- Tray that leads a folding push chain inside a window winder. Greased, damp; 60,000 a year.
- x from the body's middle, y from its room side, z from the sill. It lies on a plate at z = 2; the roof holds it down at z = 13.1. The body's inner faces are at y = 1.6 and 43.9 at the sill and lean in by 1°.
- Rivet line: in along x = -107.3, round (-96.5, 20.4) at radius 10.8, along y = 9.6, round (101.5, 22.3) at 12.7, back along y = 35.
- Rivet feet: 5 mm across, z 3.4 to 4.6. Links: z 4.6 to 12.9. Their backs swing to 16.2 mm from the first centre and 18.2 from the second.
- Passing through: 5 mm axles at (-96.5, 20.4), (-77.1, 20.4); posts of 5 mm at (-60, 38.5), (-5, 17.5) and 6 mm at (101.5, 22.3).
- Off the window, the chain's end plate must stop at y = 50.8, left of x = -114, with up to 240 N. The wall's opening there starts at x = -124.9 and is 14.6 high.
- Loads from above reach the sill through 6.8 mm wide openings at (-52, 19.3), 340 N, and (112.5, 29.3).

The chain needs a low-friction track that does not rust, with curved walls and a stop. One moulding in glass-filled nylon gives all of that.

The floor is 1.2 mm thick. A ledge 1.2 mm high follows the rivet line 2.53 mm outside it, so the 5 mm feet run along its edge with 0.03 mm to spare. In the two turns, walls rise to z = 13.1 and come within about 0.3 mm of the links' backs.

The two straight ledges would be 2.4 mm thick beside a 1.2 mm floor and would warp the tray. Grooves from below core them to even thickness.

The stop is a hollow nose, 10 mm wide with 1.6 mm walls, standing in the wall's opening. Its section of about 50 mm² takes 240 N at 5 MPa. Two 6 mm pads reach down to 0.1 mm above the sill; 340 N on one is 12 MPa. Post holes are slots along x, to allow for differing shrinkage.

The model, in CadQuery:

```python
"""Chain guide. A tray whose ledge leads the rivets' feet and whose walls back the chain in its two turns. All but its nose lies inside the body."""

from math import cos, pi, radians, sin
import cadquery as cq

DEPTH = 45.5
WALL = 1.6
DRAFT = 1
BASE_Z, BASE_T = 1.2, 0.8
BOSS_D = 5
PLAY, END_PLAY, DRIFT = 0.2, 0.4, 0.8  # between two pieces, over a stack of them, and more over the body's length
PITCH = 12.7
OUTER_W = 8.3
HEAD_H = 1.5
FOOT_D = 5
FOOT_H = 1.2
CHAIN_X = -107.3
STROKE = 305
RUN_Y, TURN_X, TURN_R, RETURN_X = 9.6, 101.5, 12.7, 10  # the track
WHEEL_POST = 6
NOSE_W, NOSE_Y = 10, 50.8
FLOOR_T, GUIDE_R, GUIDE_GAP, GUIDE_T, PAD_D, GUIDE_INSET = 1.2, 22, 7.3, 3, 6, WALL + 0.25
SPROCKET_TEETH = 5
PINION_TEETH = 16
IDLER_TEETH = 15
MODULE = 1.25
AXLE_D = 5
PLATE_RIBS = (-52, 4)
FLOOR_Z = BASE_Z + BASE_T + FLOOR_T
LEDGE_Z = FLOOR_Z + FOOT_H
CHAIN_Z = LEDGE_Z + PLAY + OUTER_W / 2
CHEEK_Z = CHAIN_Z + OUTER_W / 2 + PLAY  # just over the links
BAR_Z = CHEEK_Z + HEAD_H  # just over the rivets
WRAP_R = PITCH / 2 / sin(pi / SPROCKET_TEETH)
GEAR_Y, TURN_Y = RUN_Y + WRAP_R, RUN_Y + TURN_R
SPROCKET_X = CHAIN_X + WRAP_R
IDLER_X = SPROCKET_X + (PINION_TEETH + IDLER_TEETH) * MODULE / 2
AXLES = [(SPROCKET_X, GEAR_Y), (IDLER_X, GEAR_Y)]
POSTS = [(-130, 9), (-130, 38.5), (130, 9), (130, 38.5), (-60, 38.5), (-5, 17.5), (TURN_X, TURN_Y)]
PADS = [(PLATE_RIBS[0], TURN_Y - 3), (TURN_X + 11, TURN_Y + 7)]  # under the two loads from above
NOSE_X = CHAIN_X - GUIDE_GAP - NOSE_W / 2


def level(z, x=0, y=0):
    """A level workplane at a height."""
    return cq.Workplane("XY", origin=(x, y, z))


def track(out=0):
    """The line of the rivets, or a line so far outside it: in at the mouth, round the sprocket, along the front and back."""
    return (
        level(FLOOR_Z)
        .moveTo(CHAIN_X - out, DEPTH + STROKE)
        .lineTo(CHAIN_X - out, GEAR_Y)
        .tangentArcPoint((SPROCKET_X, RUN_Y - out), relative=False)
        .lineTo(TURN_X, RUN_Y - out)
        .threePointArc((TURN_X + TURN_R + out, TURN_Y), (TURN_X, TURN_Y + TURN_R + out))
        .lineTo(RETURN_X, TURN_Y + TURN_R + out)
    )


def ledge_grooves():
    """They core the guide's two straight ledges from below, so that it shrinks evenly and stays flat."""
    end, runs = TURN_X + 5, [(SPROCKET_X - 3, GUIDE_INSET, RUN_Y - FOOT_D / 2), (RETURN_X + 3, TURN_Y + TURN_R + FOOT_D / 2, DEPTH - GUIDE_INSET)]
    grooves = cq.Workplane("XY")
    for start, front, back in runs:
        width = back - front - 2 * FLOOR_T
        grooves = grooves.union(
            level(BASE_Z + BASE_T, (start + end) / 2, (front + back) / 2)
            .slot2D(end - start + width, width)
            .extrude(FOOT_H, taper=DRAFT)
            .faces(">Z")
            .edges()
            .fillet(FLOOR_T / 4)
        )
    return grooves


gap = GUIDE_INSET
left, right = NOSE_X - NOSE_W / 2, TURN_X + TURN_R + GUIDE_GAP + WALL
guide = (
    level(BASE_Z + BASE_T, left, gap)
    .box(right - left, DEPTH - 2 * gap, FLOOR_T + FOOT_H, centered=False)
    .edges("|Z and (>X or <Y)")
    .fillet(4)
)
foot = track(FOOT_D / 2 + 0.03).lineTo(RETURN_X, DEPTH + STROKE).close().extrude(FOOT_H)
guide = guide.cut(foot).cut(ledge_grooves())

bend_x, bend_y, bend_r = CHAIN_X - GUIDE_GAP + GUIDE_R, RUN_Y - GUIDE_GAP + GUIDE_R, GUIDE_R + GUIDE_T / 2
bend_end = radians(180 + 58)
corner = (
    level(LEDGE_Z)
    .moveTo(bend_x - bend_r, bend_y + 18)
    .lineTo(bend_x - bend_r, bend_y)
    .tangentArcPoint((bend_x + bend_r * cos(bend_end), bend_y + bend_r * sin(bend_end)), relative=False)
    .offset2D((GUIDE_T - 0.1) / 2)
    .extrude(CHEEK_Z - LEDGE_Z, taper=DRAFT)
)
turn_x, turn_r = TURN_X - 1.5, TURN_R + GUIDE_GAP + WALL / 2
turn_dx, turn_dy = turn_r * cos(radians(60)), turn_r * sin(radians(60))
turn = (
    level(LEDGE_Z)
    .moveTo(turn_x + turn_dx, TURN_Y - turn_dy)
    .threePointArc((turn_x + turn_r, TURN_Y), (turn_x + turn_dx, TURN_Y + turn_dy))
    .offset2D(WALL / 2)
    .extrude(CHEEK_Z - LEDGE_Z, taper=DRAFT)
)
guide = guide.union(corner).union(turn)

nose = (
    level(BASE_Z + BASE_T, NOSE_X, NOSE_Y - 6)
    .placeSketch(cq.Sketch().rect(NOSE_W, 12).vertices().fillet(1))
    .extrude(BAR_Z - PLAY - BASE_Z - BASE_T, taper=DRAFT)
    .faces(">Z")
    .edges()
    .fillet(0.5)
)
hollow = (
    level(BASE_Z + BASE_T, NOSE_X, NOSE_Y - 6)
    .placeSketch(cq.Sketch().rect(NOSE_W - 2 * WALL, 12 - 2 * WALL).vertices().fillet(1))
    .extrude(BAR_Z - PLAY - WALL - BASE_Z - BASE_T, taper=DRAFT)
)
guide = guide.union(nose).cut(hollow)

# pads through the base plate pass the loads from above to the sill
pads = level(BASE_Z + BASE_T).pushPoints(PADS).circle(PAD_D / 2).extrude(0.1 - BASE_Z - BASE_T, taper=DRAFT)
guide = guide.union(pads)

holes = level(BASE_Z + BASE_T).pushPoints(AXLES).circle(AXLE_D / 2 + PLAY).extrude(FLOOR_T + FOOT_H)
guide = guide.cut(holes)
for places, d in ((POSTS[4:6], BOSS_D), (POSTS[6:], WHEEL_POST)):
    slots = level(BASE_Z + BASE_T).pushPoints(places).slot2D(DRIFT + d + END_PLAY, d + END_PLAY).extrude(FLOOR_T + FOOT_H)
    guide = guide.cut(slots)

result = guide
```
